A small servo drives a robot's forearm by a toothed belt. Design what holds the servo on its housing and lets a fitter set the belt's tension. 300 a year.

Datum: the motor's axis, on the housing's flat seat, with x along the line to the driven pulley (within 8°). The housing has four M4 threads at x = ±18, y = ±36, and a belt pocket 58 mm wide behind the seat. The pocket is open at the seat. Toward the driven pulley the robot's elbow housing covers it, from 34 mm off the motor's axis onward.

The motor is 60 mm square, with a Ø50 pilot 3 mm high. Four M4 × 10 screws on Ø70, at 45°, go through its 6 mm flange. The belt has 5 mm pitch and the motor's pulley 28 teeth. It is endless, and has to go on slack.

Motor torque is limited to 1.5 Nm. The motor is outside the housing, in a dusty workshop.

A flat plate with slots holds the motor and sets the belt, and a strip of foam on its end closes the belt pocket. The peak belt force is small: 1.5 Nm on a pitch radius of 28 × 5 / 2π = 22.3 mm is 67 N. Four M4 screws hold that by friction, so a tensioning screw isn't needed.

The slots are 4.5 mm wide and let the motor slide 3 mm along x. The fitter slips the belt over before the screws go in, then pulls the motor back and tightens them.

The plate is laser cut from 5 mm S235 and blackened. The motor's screws pass 6 mm of flange and have 4 mm left, so they find thread in the plate without touching the housing. A 50.4 mm hole takes the pilot.

At 63 × 84 mm the plate is longer than the motor is wide. The slots are beyond the motor's sides, and their screw heads clear it by 2.5 mm.

Toward the driven pulley the plate ends 31.5 mm from the motor's axis, and the elbow housing begins at 34 mm. That leaves a slit of 2.5 mm, or 1 to 4 mm over the slots' travel, through which dust would get to the belt. The plate needs that room to slide, and sealant can't be laid there afterwards, since the motor's side is only 4 mm from the elbow housing. So a strip of soft polyurethane foam, 5 mm wide, 5 mm thick and 72 mm long, is glued to that end of the plate, wiped free of oil, before the motor goes on. The slit squeezes it to between 4 and 1 mm, and it follows the plate whenever the belt is reset. At assembly the fitter lays a thin film over the foam, so that the elbow housing's edge doesn't roll it up, and then draws the film out. The strip is a piece of its own, which the assembly drawing must call for; the model below is the steel plate.

The part in CadQuery (millimetres):

```python
"""Motor 4 mount."""

import math
import cadquery as cq

CLEARANCE = {3: 3.4, 4: 4.5, 5: 5.5, 6: 6.6, 8: 9, 16: 18}


def polar(radius, angle):
    return radius * math.cos(math.radians(angle)), radius * math.sin(math.radians(angle))


def ring(count, circle, start=0):
    """Evenly spaced places on a pitch circle."""
    return tuple(polar(circle / 2, start + 360 * k / count) for k in range(count))


def grid(xs, ys):
    return tuple((x, y) for x in xs for y in ys)


SERVO_PILOT_D = 50
SERVO_BOLT_D, SERVO_BOLT_SPOTS = 4, ring(4, 70, 45)
MOUNT_4_T = 5
TENSION = 3
MOUNT_4 = (63, 84)
MOUNT_4_BOLT_D, MOUNT_4_BOLT_SPOTS = 4, grid((-18, 18), (-36, 36))

slot_width = CLEARANCE[MOUNT_4_BOLT_D]

# At assembly a foam strip, 5 x 5 x 72 mm, is glued to the end toward the driven pulley, here -x
result = (
    cq.Workplane("XY")
    .box(*MOUNT_4, MOUNT_4_T, centered=(True, True, False))
    .edges("|Z")
    .fillet(6)
    .faces(">Z")
    .workplane(origin=(0, 0, 0))
    .hole(SERVO_PILOT_D + 0.4)
    .pushPoints(SERVO_BOLT_SPOTS)
    .hole(SERVO_BOLT_D)
    .pushPoints(MOUNT_4_BOLT_SPOTS)
    .slot2D(TENSION + slot_width, slot_width)
    .cutThruAll()
)
```
